The rover anchors itself in sand with nine finger pads, each drawn sideways through the sand with about 8 N. A pad guides nine sprung steel spines that hook toward the claw's centre (−x). Twenty-seven a year.

Datum: the middle of the pad's back, z toward the ground. A back plate, 35 × 42, closes it, held by two 2.2 mm screws at (−6, −9) and (6, 9). From the plate rise nine pegs, 2.8 across and 3 high, leaning 30° toward −x. They stand at x = −3.5, 5.5 and 14.5, and y = −14, 0 and 14.

On each peg sits a spring, 2.8 across and 8.5 long when fitted, then the spine: a head 2.8 across and 1 thick, and a shank 1.5 across and 9 long. Spines must slide freely in sand, stand out at least 4 mm, and stay captive.

Nine slanting stepped bores would be slow to drill; printed in PA12 powder they cost nothing extra.

Each bore leans 30° and is 3.2 wide, 0.2 a side round head and spring. At the back it opens to 3.6 so that all nine pegs enter at once. In front it narrows to 1.9, which passes the shank and holds the head.

The pad is 13 thick. That alone would guide a shank for only 2.5 mm, so a low cone, 1.5 high, rises round each exit and makes it 4.2. The spines still stand out 4.8 along their slant.

Small pockets in the face between the rows let sand move aside. The outline matches the back plate's 35 × 42, and two 1.7 pilots, 7.5 deep, take its screws.

CAD program (CadQuery, mm):

```python
"""Pad."""

import math
import cadquery as cq

SMALL_PILOT = 1.7
LEAD_IN = 0.3
PLAY = 0.2                        # a side, round the spines and their springs
PAD_L = 35
PAD_W = 42
PAD_T = 13
SPINE_RAKE, SPINE_PITCH, SPINE_SEAT = 30, 9, 3                             # they hook inward, by 43 degrees in the shut claw
SPINE_GRID = [(5.5 + k * SPINE_PITCH, y) for k in (-1, 0, 1) for y in (-14, 0, 14)]      # on the pad's back
SPINE_D = 1.5
SPINE_HEAD_D = 2.8
SPINE_HEAD_T = 1
STUD_H = 1.5
SPINE_BORE, PEG_SOCKET = SPINE_HEAD_D + 2 * PLAY, 3.6                      # the bore guides head and spring; its wider mouth takes a peg
SPINE_SPRING = dict(wire=0.3, outer=2.8, active_coils=9, free_length=11, fitted_length=8.5)
PAD_HOLE_D = 2
PAD_HOLE_Z = 6
PAD_HOLE_DEPTH = 1.5
PAD_SCREWS = [(-6, -9), (6, 9)]


def shifted(spots, along):
    return [(x + along, y) for x, y in spots]


def raked(x, y):
    """On the pad's back, with z along a spine."""
    return cq.Location(cq.Vector(x, y, 0), cq.Vector(0, 1, 0), -SPINE_RAKE)


def turned(points):
    """A solid turned about z from (radius, z) points."""
    return cq.Workplane("XZ").polyline(points).close().revolve(360, (0, 0), (0, 1))


pad = (
    cq.Workplane("XY")
    .rect(PAD_L, PAD_W)
    .extrude(PAD_T)
    .edges("|Z")
    .fillet(2.5)
    .faces(">Z")
    .edges()
    .chamfer(0.8)
)

stud = turned([(0, PAD_T), (5.4 / 2, PAD_T), (4.2 / 2, PAD_T + STUD_H), (0, PAD_T + STUD_H)])
for x, y in shifted(SPINE_GRID, -(PAD_T + STUD_H) * math.tan(math.radians(SPINE_RAKE))):
    pad = pad.union(stud.translate((x, y, 0)))

# pockets that let sand aside
pocket = (
    cq.Workplane("XY")
    .workplane(offset=PAD_T - 2)
    .rect(2.8, 5)
    .extrude(PAD_T)
    .edges("|Z")
    .fillet(1)
)
for at in shifted(SPINE_GRID[3:], -SPINE_PITCH / 2):
    pad = pad.cut(cq.Workplane(obj=pocket.val().moved(raked(*at))))

bore_end = SPINE_SEAT + SPINE_SPRING["fitted_length"] + SPINE_HEAD_T
spine_hole = turned([
    (0, -PEG_SOCKET / 2),
    (PEG_SOCKET / 2, -PEG_SOCKET / 2),
    (PEG_SOCKET / 2, SPINE_SEAT),
    (SPINE_BORE / 2, SPINE_SEAT + 2 * LEAD_IN),
    (SPINE_BORE / 2, bore_end),
    (SPINE_D / 2 + PLAY, bore_end),
    (SPINE_D / 2 + PLAY, 2 * PAD_T),
    (0, 2 * PAD_T),
])
for at in SPINE_GRID:
    pad = pad.cut(cq.Workplane(obj=spine_hole.val().moved(raked(*at))))

# A bore with a lead-in at its mouth.
pilot = turned([
    (0, 0),
    (SMALL_PILOT / 2 + LEAD_IN, 0),
    (SMALL_PILOT / 2, LEAD_IN),
    (SMALL_PILOT / 2, 7.5),
    (0, 7.5),
])
for x, y in PAD_SCREWS:
    pad = pad.cut(pilot.translate((x, y, 0)))

pad = pad.cut(
    cq.Workplane("YZ", origin=(-PAD_L / 2, 0, PAD_HOLE_Z))
    .circle(PAD_HOLE_D / 2)
    .extrude(PAD_HOLE_DEPTH)
)

result = pad
```
